This piece closes either end of a grinder's motor, centres a sealed 17 x 40 x 12 mm ball bearing and carries a wheel guard; the rotor's air gap is only 0.3 mm, grit must stay out, and 40,000 are needed a year. With z = 0 at the housing's end face and z outward, the housing's 108 mm bore is free for 5 mm inward, two M5 tie bolts run 50 mm above and below the axis with their seats at z = 22.5, and the bearing stops at z = 59, at one end of the motor behind a 1.5 mm wave washer (33 x 39.5 mm). A 16.8 mm shaft passes out through the guard, which seats at z = 64 with a 26.4 mm hole, 3.5 mm deep, and three M4 screws at radius 24 (90, 210 and 330 degrees), and brings 150 N downward, 57 mm further out and up to 112 mm ahead of the shaft.

The air gap decides the machining: the 107.96 mm spigot and the 40.01 mm bearing seat are turned in one chucking, so they share an axis. The rest is an A380 die casting, which suits 40,000 a year and a flared shell with even walls.

The seat runs from z = 44 to 59. Its 15 mm take the bearing with or without the washer, so one piece serves both ends. The shoulder begins at radius 16.5, where it meets only the outer ring and the washer.

The shell narrows from 112 mm at the housing to 56 at the guard. The tie-bolt lugs stand out of the flare but stay within the 112. A 26 mm register, 3 mm high, centres the guard, and the shaft hole is 18 mm.

The guard's load twists the joint with 150 x 0.112 = 16.8 Nm. Three M4 screws at about 2.5 kN hold 3 x 2,500 x 0.15 x 0.024 = 27 Nm by friction. Their threads are 10 mm deep, in blind holes that keep grit out.

The model, in CadQuery:

```python
"""End bell."""

from math import cos, radians, sin, tan
import cadquery as cq

SIDES = -1, 1
DRAFT, WALL = 2, 3                                  # die castings
CLEAR = {4: 4.5, 5: 5.5, 6: 6.6}                    # clearance holes
HOUSING_BORE = 108
LEAD_IN = 0.5
BELL_L = 64
BELL_R = 56
NECK_R = 28
COLLAR_L, WAIST = 7, (37.5, 31)                     # the bell's flare starts after the collar and passes the waist
SPIGOT_D, SPIGOT_L, SPIGOT_IN = HOUSING_BORE - 0.04, 4, 50.5
TIE_R = 50
LUG_R = 5.5
LUG_L = 22.5
TIES = [(0, j * TIE_R) for j in SIDES]
BEARING_D = 40
SEAT_D = BEARING_D + 0.01
SEAT_FROM = 44
SEAT_TO = 59
REGISTER_D, REGISTER_L, SHAFT_HOLE = 26, 3, 18      # centres the guard
HUB_SCREW_R, HUB_TAP_L, STOCK = 24, 10, 0.5


def polar(r, angle):
    return r * cos(radians(angle)), r * sin(radians(angle))


HUB_SCREWS = [polar(HUB_SCREW_R, a) for a in (90, 210, 330)]


def turned(*points):
    """A solid of revolution about Z from corners (r, z)."""
    return cq.Workplane("XZ").polyline(points).close().revolve(360, (0, 0, 0), (0, 1, 0))


def ring(bore, d, z0, z1):
    return turned((bore / 2, z0), (d / 2, z0), (d / 2, z1), (bore / 2, z1))


def boss(r, z0, z1, angle=DRAFT):
    """A drafted round boss or core pin with the radius r at its tip, z1."""
    return turned((0, z0), (r + abs(z1 - z0) * tan(radians(angle)), z0), (r, z1), (0, z1))


def drilled(d, z0, z1, tap=0):
    """A blind hole from z0 to z1; a tapped one has a core hole that runs on and ends in the drill's point."""
    way, core = (1 if z1 > z0 else -1), (d - tap) / 2
    return turned((0, z0), (d / 2, z0), (d / 2, z1), (core, z1), (core, z1 + way * 3 * tap), (0, z1 + way * (3 * tap + 0.6 * core)))


def placed(body, points):
    """Copies of a body at the points."""
    return cq.Workplane("XY").pushPoints(points).eachpoint(lambda loc: body.val().moved(loc))


def bell_room():
    seat, tube, floor = SEAT_D / 2 - STOCK, SEAT_D / 2 + WALL, SEAT_TO + 1.5
    return (
        cq.Workplane("XZ")
        .polyline([(tube + 2.4, SEAT_TO), (tube + 0.4, SEAT_TO), (tube - 0.4, SEAT_FROM), (seat + 0.2, SEAT_FROM), (seat - 0.3, SEAT_TO - STOCK),
                   (16.5, SEAT_TO - STOCK), (16.4, floor), (SHAFT_HOLE / 2 + 0.3, floor), (SHAFT_HOLE / 2, BELL_L + REGISTER_L),
                   (0, BELL_L + REGISTER_L), (0, -SPIGOT_L), (SPIGOT_IN, -SPIGOT_L), (SPIGOT_IN - 0.6, COLLAR_L + 1)])
        .threePointArc((WAIST[0] - 3.6, WAIST[1]), (tube + 2.4, SEAT_TO))
        .close()
        .revolve(360, (0, 0, 0), (0, 1, 0))
        .cut(placed(boss(LUG_R - 0.8, LUG_L, -SPIGOT_L), TIES))
        .union(placed(boss(2, -SPIGOT_L, LUG_L, 1.3), TIES))
        .cut(placed(boss(3.2, BELL_L, SEAT_FROM + 2), HUB_SCREWS))
    )


def bell_casting():
    spigot, register = SPIGOT_D / 2 + STOCK, REGISTER_D / 2
    return (
        cq.Workplane("XZ")
        .polyline([(NECK_R, BELL_L), (register, BELL_L), (register - 0.1, BELL_L + REGISTER_L), (0, BELL_L + REGISTER_L), (0, -SPIGOT_L),
                   (spigot - 0.2, -SPIGOT_L), (spigot, -STOCK), (BELL_R + 0.2, -STOCK), (BELL_R, COLLAR_L), (BELL_R - 1, COLLAR_L + 1)])
        .threePointArc(WAIST, (NECK_R, BELL_L))
        .close()
        .revolve(360, (0, 0, 0), (0, 1, 0))
        .union(placed(boss(LUG_R - 0.3, 1, LUG_L, 1.5), TIES))
        .cut(bell_room())
        .cut(placed(boss(1.25, BELL_L, BELL_L - HUB_TAP_L + 1), HUB_SCREWS))
    )


result = (
    bell_casting()
    .cut(ring(SPIGOT_D, 120, -SPIGOT_L, 0))
    .cut(ring(0, SEAT_D, SEAT_FROM, SEAT_TO))
    .cut(boss(SEAT_D / 2, SEAT_FROM, SEAT_FROM + LEAD_IN, 45))
    .cut(placed(ring(0, CLEAR[5], -SPIGOT_L, LUG_L), TIES))
    .cut(placed(drilled(4, BELL_L, BELL_L - HUB_TAP_L, 0.7), HUB_SCREWS))
)
```
